This sheet is one of 240 that make the 120 mm stator core of a six-pole servo motor, so 1.2 million are needed a year. About the common centre, a 45 mm rotor turns inside with 0.67 T at its surface, reversing the field at 150 Hz; outside, an aluminium housing with a 78 mm bore must grip the core when warm, and a 3 mm pin centred on that bore's wall clocks it. The core holds 18 coil sides, each 58 turns of 0.67 mm wire plus insulation, inserted from the bore, and has to be handled as one pack before winding.

At 240 sheets to 120 mm each is 0.5 mm thick, and over a million a year justify a progressive die. Coated M400-50A keeps eddy losses down at 150 Hz.

The bore is 46 mm, for 0.5 mm of air. The 18 slots widen outward, so the teeth stay about 3.8 mm wide along their length: 0.67 T × 8.0 mm of pitch / 3.8 mm gives 1.4 T. About 5.5 mm of back iron carries half a pole at a similar level. Each slot has some 59 mm² for 20.4 mm² of copper, and a 2 mm mouth that passes the wire.

The outside is 78.14 mm, so the heated housing shrinks onto it. Three 3 mm notches in the rim line up the stack, and one takes the pin. Six half-sheared pegs, 2 mm across and 0.25 mm high, clinch each sheet to the next. Pegs on all 240 would also clinch each pack to the one before it in the die, so the first sheet of each pack has six 2 mm holes pierced right through in place of its pegs, and the second sheet's pegs grip in these. The program draws the other 239, or this first sheet when FIRST_OF_PACK is True. Pegs and notches all lie behind teeth, where the back iron has metal to spare.

CAD program (CadQuery, mm):

```python
"""Stator lamination."""

import math
import cadquery as cq

STATOR_D, STATOR_BORE = 78, 46
SHRINK = 0.14  # grips until the housing is at 175 C, and at 145 C in the widest H7 bore; 115 MPa in the housing at -15 C
SHEET = 0.5
INTERLOCK_D, INTERLOCK_HEIGHT, INTERLOCK_R, INTERLOCKS = 2, 0.25, 36, 6  # half-sheared pegs clinch each sheet into the next
FIRST_OF_PACK = False  # True draws the first sheet of each pack, with holes for pegs, so that it stays free of the pack before it
SLOTS = 18
SLOT_PITCH = 360 / SLOTS
SLOT_MOUTH, SLOT_TOP, SLOT_BOTTOM, SLOT_R = 2, (24, 2.3), (33.5, 4), 1.5
NOTCHES, NOTCH_D = 3, 3  # line up the stack


def polar(r, angle):
    return r * math.cos(math.radians(angle)), r * math.sin(math.radians(angle))


SLOT = [(STATOR_BORE / 2 - 1, -SLOT_MOUTH / 2), (SLOT_TOP[0], -SLOT_MOUTH / 2), (SLOT_TOP[0], -SLOT_TOP[1]), (SLOT_BOTTOM[0], -SLOT_BOTTOM[1]),
        SLOT_BOTTOM, SLOT_TOP, (SLOT_TOP[0], SLOT_MOUTH / 2), (STATOR_BORE / 2 - 1, SLOT_MOUTH / 2)]
NOTCH_PLACES = [polar(STATOR_D / 2, SLOT_PITCH / 2 + 360 / NOTCHES * k) for k in range(NOTCHES)]
STATOR_INTERLOCKS = [polar(INTERLOCK_R, 360 / INTERLOCKS * (k + 0.5)) for k in range(INTERLOCKS)]


def interlocks(height):
    return cq.Workplane("XY").pushPoints(STATOR_INTERLOCKS).circle(INTERLOCK_D / 2).extrude(height)


slot = cq.Workplane("XY").polyline(SLOT).close().extrude(SHEET).edges("|Z").edges(">X").fillet(SLOT_R)
notches = cq.Workplane("XY").pushPoints(NOTCH_PLACES).circle(NOTCH_D / 2).extrude(SHEET)

lamination = cq.Workplane("XY").circle((STATOR_D + SHRINK) / 2).circle(STATOR_BORE / 2).extrude(SHEET)
for k in range(SLOTS):
    lamination = lamination.cut(slot.rotate((0, 0, 0), (0, 0, 1), SLOT_PITCH * k))
lamination = lamination.cut(notches)

if FIRST_OF_PACK:
    lamination = lamination.cut(interlocks(SHEET))
else:
    lamination = lamination.union(interlocks(SHEET + INTERLOCK_HEIGHT)).cut(interlocks(INTERLOCK_HEIGHT))

result = lamination
```
